On a mower, a V-belt from the engine turns a 1,500 W generator. Design the generator's pulley.

- The engine's pulley has a pitch diameter of 106 mm and runs at 2,800 rpm. The generator should turn at 4,000 to 4,400 rpm and takes about 4 N m.
- Belt: section A, cogged (AX), 13 mm wide and 8 mm high.
- Generator shaft: 17 mm with a 5 mm key that stands 2 mm above it. From its shoulder, the belt's middle lies at 12.5 mm and the shaft ends at 24 mm. The end is tapped M6.
- The generator is lowered into place with the pulley on, through an opening 84 mm wide.
- Dust, damp and chaff get in.

Quantity: 400 a year.

The speed range allows pitch diameters from 68 to 74 mm. I take 71 mm, which gives 2,800 x 106 / 71 = 4,180 rpm. A plain belt of section A wants about 75 mm, but the cogged one bends round 71 mm. The rim is then 77.6 mm across and passes the opening with 3 mm on each side.

The groove has flanks at 34° in all and is 12 mm deep. The belt is only 8 mm high, so it wedges on the flanks and never rests on the bottom.

The pulley is 25 mm wide, with the groove in its middle, which brings the belt to 12.5 mm from the shoulder. It also stands 1 mm past the shaft's end, so a washer and an M6 bolt clamp the pulley and not the shaft.

I turn it from C45 bar, broach the keyway and plate it with zinc. At 400 a year that needs no casting pattern. The key carries only some 500 N, so strength isn't the question; wear of the flanks by grit is, and steel suits that.

CAD program (OpenSCAD, mm):

```openscad
// Generator pulley.

$fn = 96;
eps = 0.01;

BELT_W = 13;
BELT_TOP = 3.3;
BELT_FLANK = 17;
GENERATOR_PULLEY = 71;
PULLEY_W = 25;
GROOVE_DEEP = 12;
GENERATOR_SHAFT = 17;

// The half section of a sleeve from z = 0, with its four edges chamfered.
module ring(bore, outside, length, edge) {
    a = bore / 2;
    b = outside / 2;
    polygon([
        [a + edge, 0], [b - edge, 0], [b, edge], [b, length - edge],
        [b - edge, length], [a + edge, length], [a, length - edge], [a, edge]
    ]);
}

// A hub's keyway toward +x.
module keyway(width, reach, low, high) {
    translate([0, -width / 2, low - eps])
        cube([reach, width, high - low + 2 * eps]);
}

// A pulley's V groove, as a half section open at the rim.
module groove(pitch_d) {
    rim = pitch_d / 2 + BELT_TOP;
    mid = PULLEY_W / 2;
    lean = tan(BELT_FLANK);
    top = BELT_W / 2;
    root = BELT_W / 2 - GROOVE_DEEP * lean;
    polygon([
        [rim, mid - top], [rim - GROOVE_DEEP, mid - root],
        [rim - GROOVE_DEEP, mid + root], [rim, mid + top],
        [rim + eps, mid + top], [rim + eps, mid - top]
    ]);
}

pitch_d = GENERATOR_PULLEY;
bore_d = GENERATOR_SHAFT;
key = 5;
key_deep = 2.3;

difference() {
    rotate_extrude()
        difference() {
            ring(bore_d, pitch_d + 2 * BELT_TOP, PULLEY_W, 0.5);
            groove(pitch_d);
        }
    keyway(key, bore_d / 2 + key_deep, 0, PULLEY_W);
}
```
